A grill's lid is a bent sheet skin closed by two end walls. This is the left one, and the lid swings on it. The datum is the hinge axis.

- Skin, inside: rear face 35 mm behind, top 206 mm up, then from 210 mm in front a 30° slope to a front face 412 mm in front. The front's lower edge is 50 mm below. Inner corner radii are 24, 49 and 29 mm. The skin laps 7 mm over this wall's outer face and is joined there. At the rear it ends 88 mm up, so that the stop meets this wall.
- Hinge pin: 11 mm diameter.
- The firebox side stands 12 mm inside this wall's outer face. Below the wall, a gable on it bulges out to within 2 mm of that plane: 20 mm up between 116 and 186 mm in front, sloping to about 54 mm below at 44 and 368 mm in front.
- A spit with 18 mm bushings passes 155 mm in front, 8 mm up.
- Open at 90°, the rear edge rests on an 11 mm stop with up to 175 N. A separate pad backs it.
- Smoke, rain; 100,000 a year.

Heat and smoke inside and rain outside call for bare 430 stainless. A 0.8 mm sheet is pressed in one piece.

The outline follows the skin's inside. A 10 mm rim is turned inward all round, except at the spit's notch; it stiffens the edge and lands on the stop. The lower edge arches over the gable with 5 mm to spare at its peak. An upright notch, 22 mm wide and reaching 47 mm up, leaves 30 mm free above the spit's bushings. The lid would close over this spit without it: the bushings reach only 17 mm up, 8 mm below the arch.

So large a flat sheet would drum and buckle in the heat. A ring-shaped channel, pressed 2.4 mm deep round a raised centre, breaks it up, and its walls slope so that the press can release it.

Round the 11.3 mm pivot hole the metal stands 0.8 mm proud, so only this small boss rubs on the pin's head.

CAD program (CadQuery, mm):

```python
"""Left lid end, lying with its outer face up (+Z).

The origin is on the hinge axis. Y is up on the grill, and X points forward once the last line has mirrored the piece.
"""

from math import radians, sin, tan
import cadquery as cq

SHEET = 0.8
SUNK = 2.4
SPIT_Y = 52
SPIT_W = 22
SPIT_AT = 17
HUMP = 210
PIVOT_Y = 207
PIVOT_Z = 194
LID_FRONT = -413
LID_REAR = 36
LID_TOP = 207
LID_BROW = 90
LID_LOW = -50
LID_HEEL = -32
LID_SLOPE = 30
LID_RIDGE = LID_FRONT + (LID_TOP - LID_BROW) / tan(radians(LID_SLOPE))
LID_RADII = (25, 50, 30)
LID_RIM = 10
PIVOT_D = 11
SHOULDER_PLAY = 0.3


def polygon(points, radius, z=0):
    """A closed outline whose corners have one radius, or each its own."""
    points = [cq.Vector(p) for p in points]
    radii = radius if isinstance(radius, list) else [radius] * len(points)
    outline = cq.Workplane("XY", origin=(0, 0, z))
    for i, (p, r) in enumerate(zip(points, radii)):
        a = (points[i - 1] - p).normalized()
        b = (points[(i + 1) % len(points)] - p).normalized()
        half = a.getAngle(b) / 2
        start, end = p + a * (r / tan(half)), p + b * (r / tan(half))
        middle = p + (a + b).normalized() * (r / sin(half) - r)
        outline = outline.lineTo(start.x, start.y) if i else outline.moveTo(start.x, start.y)
        outline = outline.threePointArc((middle.x, middle.y), (end.x, end.y))
    return outline.close()


def blend_panel(body, pad, radius):
    """Rounds the level edges where a panel's sloping walls begin and end."""
    tool = pad.val()
    return body.edges().filter(
        lambda e: abs(e.startPoint().z - e.endPoint().z) < 1e-4 and tool.distance(e) < 1e-3
    ).fillet(radius)


def square(half):
    return [(-half, -half), (half, -half), (half, half), (-half, half)]


def lid_profile(inset, low):
    half = tan(radians(LID_SLOPE / 2))
    return [(LID_REAR - inset, low), (LID_REAR - inset, LID_TOP - inset), (LID_RIDGE + inset * half, LID_TOP - inset),
            (LID_FRONT + inset, LID_BROW - inset * tan(radians(45 - LID_SLOPE / 2))), (LID_FRONT + inset, low)]


edge = lid_profile(SHEET, LID_HEEL)
hump = HUMP + 9 - PIVOT_Z
outline = [*edge[:4], (edge[4][0], LID_LOW), (-369, LID_LOW), (-185, hump), (-113, hump), (-60, LID_HEEL)]
ring = [(-5, 175), (-203, 175), (-385, 70), (-385, -28), (-174, 57), (-114, 57), (-56, -1), (-24, -1), (-24, 20), (-5, 32)]
island = [(-27, 152), (-197, 152), (-363, 56), (-363, 6), (-178, 80), (-105, 80), (-72, 47), (-27, 47)]

form = (
    polygon(outline, [20, *(r - SHEET for r in LID_RADII), 8, 30, 30, 20, 15])
    .extrude(-LID_RIM)
    .faces(">Z").edges().fillet(3 * SHEET)
)

# sunk ring, with 45 degree walls
pad = polygon(ring, 9, 1).extrude(-SUNK - 1).faces("<Z").edges().chamfer(SUNK)
form = blend_panel(form.cut(pad), pad, 2)

# island raised from the floor of the ring
pad = polygon(island, 9, -SUNK - 1).extrude(SUNK + 1).faces(">Z").edges().chamfer(SUNK)
form = blend_panel(form.union(pad), pad, 2)

# raised seat around the pivot, with walls 60 degrees from upright
run = SHEET * tan(radians(60))
pad = cq.Workplane(obj=cq.Solid.makeLoft(
    [polygon(square(13), 12.5).val(), polygon(square(13 - run), 12.5 - run, SHEET).val()], True
))
form = blend_panel(form.union(pad), pad, 1.5)

# The sheet that a press lays over the form
piece = form.solids().faces("<Z").shell(-SHEET)

spit_slot = (
    cq.Workplane("XY", origin=(SPIT_Y - PIVOT_Y, SPIT_AT, 0))
    .slot2D(60, SPIT_W, 90)
    .extrude(LID_RIM, both=True)
)
pivot_hole = cq.Workplane("XY").circle((PIVOT_D + SHOULDER_PLAY) / 2).extrude(4, both=True)

result = piece.cut(spit_slot).cut(pivot_hole).mirror("YZ")
```
